- Keeps dust and splashes (IP54) out of a controller housing whose lid is opened for service.
- It lies between a steel flange and a flat 6 mm steel lid. The flange is a hexagonal ring, 648 mm across flats outside and 584 mm inside, with corner radii of 63 and 60 mm.
- Seven M8 screws pass through: at radius 349 mm at 0°, 60°, 120° and 180°, and at radius 305 mm at 210°, 270° and 330° from the centre. Flats face 30°, 90° and so on.
- Round each screw a loose steel ring, 14 mm outside and 2.5 mm high, sets the gap between flange and lid.
- The welded flange isn't perfectly flat, and screws are up to about 350 mm apart.
- 30 a year.

With few screws and a welded flange, the seal must follow waves without much force. Soft closed-cell EPDM foam does this and takes up hardly any water.

The sheet is 4 mm thick. The steel rings stop the lid at 2.5 mm, so the foam is squeezed by 1.5 mm, or 38 per cent. It can fill dips in the flange and is never crushed by a hard-driven screw.

The gasket covers the flange's full 32 mm width. It is cut in one piece, because every joint in a strip would be a possible leak. The holes are 13.5 mm for rings of 14 mm: the foam grips them, so they stay in place while the lid is lowered.

The model, in build123d:

```python
"""Lid gasket."""

import math
from build123d import *

WALL_A = 326
WALL_R = 65
FLANGE_A = 292
FLANGE_R = 60
LID_SETBACK = 2
LID_SCREW = 8
GASKET_T = 4
SPACER_HOLES = {LID_SCREW: 13.5, 4: 7.7}  # by screw size: the foam grips the rings while the lid goes on; the M4 entry is for another gasket and isn't used here
LID_SCREW_RINGS = {349: (0, 60, 120, 180), 305: (210, 270, 330)}  # radius and angles: four corners, and the middles of the three front edges
LID_SCREWS = [(r * math.cos(math.radians(a)), r * math.sin(math.radians(a))) for r, angles in LID_SCREW_RINGS.items() for a in angles]


def hexagon(apothem, radius):
    with BuildSketch() as outline:
        RegularPolygon(apothem, 6, major_radius=False)
        fillet(outline.vertices(), radius)
    return outline.sketch


with BuildPart() as gasket:
    extrude(hexagon(WALL_A - LID_SETBACK, WALL_R - LID_SETBACK) - hexagon(FLANGE_A, FLANGE_R), GASKET_T)
    with Locations(*LID_SCREWS):
        Hole(SPACER_HOLES[LID_SCREW] / 2)

result = gasket.part
```
